Users of a vacuum pump should see at a glance how dirty its filters are, and the bowl under each filter has to catch what falls. From the bowl's rim plane: the aluminium head above has a flat seat with a rubber gasket squeezed to 2.4, and a 66.6 thread of 4.23 pitch whose skirt ends 14 below the rim. A filter 53 across hangs through the mouth, its rod ending 81 below. The floor is 260 below, and the bowl must screw off and drop clear of the rod. Sideways the nearest part is 70 from the axis. One bowl sees full vacuum, the other dusty exhaust air of up to 130 °C. The pump needs two, so 6,000 a year.

Glass lets the dirt be seen, stands the warm exhaust and washes clean. Soda-lime is the cheap choice; it is blown in a mould and annealed to take out the stresses of forming. It does not bear a sudden chill: water at 20 °C on a bowl at 130 °C can put up to 70,000 × 0.000009 × 110 / 0.78 = 89 MPa of tension in its skin, enough to crack it. So each bowl says in white enamel: "Let cool until hand warm before washing". At 40 °C the same water puts in only 89 × 20 / 110 = 16 MPa, which annealed glass bears. The letters are 5 high, in three lines, and stand on two opposite sides, so that one print comes to the front within half a turn as the bowl is unscrewed. They lie 40 to 61 above the foot, between the filter and the dirt on the floor, and hide neither. The enamel is fired on, as on drinks bottles, and the bowl is then annealed again.

Height comes from the floor: 260 less the 81 it must drop leaves 179, and I use 154. That keeps 67 below the rod for dirt. The bowl is 96 across, with 22 to spare beside it.

The mouth is 56.6, so the filter passes with 1.8 all round. The coarse thread starts 1.5 below the rim, which leaves the rim flat for the gasket.

Walls are 3 thick. Full vacuum puts 0.1 × 48 / 3 = 1.6 MPa of compression in the side; the flatter base is to be proof tested. Shoulder and foot are well rounded for blowing, and the raised middle lets it stand on a ring.

The model, in CadQuery:

```python
"""Jar, standing on z = 0 with its rim up at z = 154; the brief counts down from the rim."""

import cadquery as cq

JAR_THREAD = 66.6
JAR_ROOT = 62.6
JAR_LAND = 1.5
JAR_R = 48
JAR_H = 154
JAR_WALL = 3
THREAD_R, NECK_R, MOUTH_R = JAR_THREAD / 2, JAR_ROOT / 2, JAR_ROOT / 2 - JAR_WALL
JAR_OUTER = [(0, 3), (27, 3, 10), (33, 0, 6), (JAR_R, 0, 13), (JAR_R, JAR_H - 50, 25), (NECK_R, JAR_H - 23, 4), (NECK_R, JAR_H - 21.5),
             (NECK_R + 4, JAR_H - 18.5, 2), (THREAD_R, JAR_H - 16), (THREAD_R, JAR_H - JAR_LAND), (NECK_R, JAR_H - JAR_LAND + 0.5), (NECK_R, JAR_H, 0.4)]
JAR_INNER = [(0, 6.5), (28, 6.5, 10), (33.5, 3.5, 3), (JAR_R - JAR_WALL, 3.5, 10), (JAR_R - JAR_WALL, JAR_H - 51, 22),
             (MOUTH_R, JAR_H - 24, 7), (MOUTH_R, JAR_H)]


def outline(points):
    """A sketch through (x, y) or (x, y, corner radius)."""
    corners = [p[:2] for p in points]
    sketch = cq.Sketch().polygon(corners + corners[:1])
    for x, y, radius in (p for p in points if len(p) == 3):
        sketch = sketch.reset().vertices(cq.selectors.NearestToPointSelector((x, y, 0))).fillet(radius)
    return sketch.reset()


points = JAR_OUTER + JAR_INNER[::-1]

# Enamelled outside on two opposite sides, z = 40 to 61: "Let cool until hand warm before washing"
result = cq.Workplane("XZ").placeSketch(outline(points)).revolve(360, (0, 0, 0), (0, 1, 0))
```
